A cord gland is fixed from inside a steel end plate, and this piece is its nut on the outside. It mustn't stand out from the plate, where it could catch on the rack.

Datum: centre of the seat at the plate's outer face, z inward.

- Seat: 36 mm wide at the face, narrowing at 45° to a 28 mm flat at z = 4.
- The hole in the flat is 16.5 mm, centred 4 mm off the seat's axis.
- The gland has an M16 × 1.5 thread, which reaches 4.2 mm outward from the flat.
- The gland is tightened from inside. This piece lies flush, so no spanner can hold it, but it must not turn.
- The cord's 100 N pull is taken by the gland's shoulder; this piece only clamps it.
- Flame-retardant, electrically insulating, 20,000 a year.

The seat itself can stop the nut from turning. The thread is 4 mm off the disc's centre, so turning about the gland swings the disc sideways into the seat's wall, and it stops after a few degrees. No flats or spanner are needed.

The disc is 34 mm across and 4 thick, with a 0.7 mm land at the rim and a 45° flank below it. It has 0.3 mm radial play and lies flush. The thread has 2.7 turns, which is enough for clamping, as the cord's pull doesn't pass through it.

It is moulded in PA6 V0 and tapped afterwards, which avoids an unscrewing mould. The off-centre hole leaves one side thick, so a 2 mm deep hollow on the inner face evens out the section. A 2.2 mm wall remains between the hollow and the thread. On the narrow side, which has no hollow, the wall is thinnest at the inner face, at 1.7 mm.

CAD program (OpenSCAD, mm):

```openscad
// Cord disc. Lies flush in the end plate's seat and is the gland's nut, M16 x 1.5.
//
// The seat's centre is at y = 0.8, not at the origin. z = 0 is the plate's outer face, z inward.

$fn = 192;
eps = 0.01;

DISC_D = 36;
DISC_T = 4;
DISC_Y = 0.8;
GLAND_D = 16;
CORD_Y = 4.8;

rim = DISC_D / 2 - 1;
land = 0.7;

// cored on its wide side: a crescent, drawn through the centres of its round tips
tip_r = 0.8;
outer_r = rim - DISC_T - 0.8 - tip_r;
inner_r = GLAND_D / 2 + 2.2 + tip_r;

module disc() {
    translate([0, DISC_Y, 0])
        rotate_extrude()
            polygon([
                [0, 0],
                [rim, 0],
                [rim, land],
                [rim - (DISC_T - land), DISC_T],
                [0, DISC_T]
            ]);
}

module hollow() {
    translate([0, 0, DISC_T / 2])
        linear_extrude(DISC_T / 2 + eps)
            offset(r = tip_r)
                difference() {
                    translate([0, DISC_Y]) circle(outer_r);
                    translate([0, CORD_Y]) circle(inner_r);
                }
}

module gland() {
    translate([0, CORD_Y, -eps])
        cylinder(d = GLAND_D, h = DISC_T + 2 * eps);
}

difference() {
    disc();
    hollow();
    gland();
}
```
